We brace a tall resistor stack against both side walls of its cabinet, so that it survives the lorry. On each side a porcelain brace reaches in from the wall. This part bridges the last 76 mm between the brace's end and the stack.

At the stack it seats on a channel's web, 5 mm thick, with an 11 mm hole for M10. The web's far side is open for a conical washer, 2.5 mm, and a nut, 8.4 mm. The channel's flanges point toward the brace and reach up to 50 mm from the seat. They lie 42 mm above and 68 mm below the axis. The brace ends in a flat steel cap, tapped M10 for 25 mm.

Stack and arresters weigh about 80 kg. At 0.5 g sideways, let one brace take it all: 390 N, pull or push. Outdoor cabinet, IP23, -25 to 40 C. Two per filter, 80 a year.

A nut on one side and a tapped cap on the other call for a stud at each end, with a body between that a spanner can hold. I turn it from hexagon bar in free-cutting steel, with 8 µm of zinc against damp.

The body is 76 mm long, the whole gap. Its last 26 mm stand clear of the channel's flanges, where a spanner gets at it. At 22 mm across flats it bears on a ring 5.5 mm wide round the web's 11 mm hole.

Both studs are M10 × 18 mm. Web, washer and nut take 15.9 mm of that, and the cap is deep enough for the same length, so the part fits either way round. A relief groove beside each shoulder lets the hexagon seat flat.

The groove, 7.7 mm across, is the weakest section: 390 N / 46.6 mm² = 8 MPa.

The part in CadQuery (millimetres):

```python
"""Brace stud."""

import math
import cadquery as cq

RELIEF = {10: (7.7, 5.2, 0.8), 12: (9.4, 6.1, 1)}  # DIN 76 A: diameter, length, radius
CASE_W = 1200
BRACE_SHIM_T = 3
FOOT_T = 6
CAP_T = 6
BRACE_L = 334
TIER_T = 5
TIER_WEB_X = 170
BRACE_FLATS = 22
BRACE_THREAD = 18
BRACE_STUD_L = CASE_W / 2 - BRACE_SHIM_T - FOOT_T - BRACE_L - CAP_T - TIER_WEB_X - TIER_T


def stud(d, shoulder, tip):
    """A threaded stud, up from its shoulder: relief, thread, and a chamfer to below the thread's root."""
    (neck, length, radius), r = RELIEF[d], d / 2
    depth = r - neck / 2
    ramp = depth / math.tan(math.radians(30))
    bulge = radius * (1 - math.sqrt(0.5))
    return (
        cq.Workplane("XZ")
        .moveTo(0, shoulder)
        .lineTo(neck / 2 + radius, shoulder)
        .threePointArc((neck / 2 + bulge, shoulder + bulge), (neck / 2, shoulder + radius))
        .lineTo(neck / 2, shoulder + length - ramp)
        .lineTo(r, shoulder + length)
        .lineTo(r, tip - depth)
        .lineTo(neck / 2, tip)
        .lineTo(0, tip)
        .close()
        .revolve(360, (0, 0, 0), (0, 1, 0))
    )


def hexagon(flats, height):
    """A hexagon with both ends chamfered."""
    corner = flats / math.sqrt(3)
    bevel = (corner - flats / 2) * 0.8
    cone = (
        cq.Workplane("XZ")
        .polyline([
            (0, 0),
            (flats / 2 + 0.05, 0),
            (corner + 0.05, bevel),
            (corner + 0.05, height - bevel),
            (flats / 2 + 0.05, height),
            (0, height),
        ])
        .close()
        .revolve(360, (0, 0, 0), (0, 1, 0))
    )
    return cq.Workplane("XY").polygon(6, 2 * corner).extrude(height).intersect(cone)


d = 10
flats = BRACE_FLATS
height = BRACE_STUD_L

thread = stud(d, height, height + BRACE_THREAD)

result = (
    hexagon(flats, height)
    .union(thread)
    .union(thread.mirror("XY", (0, 0, height / 2)))
)
```
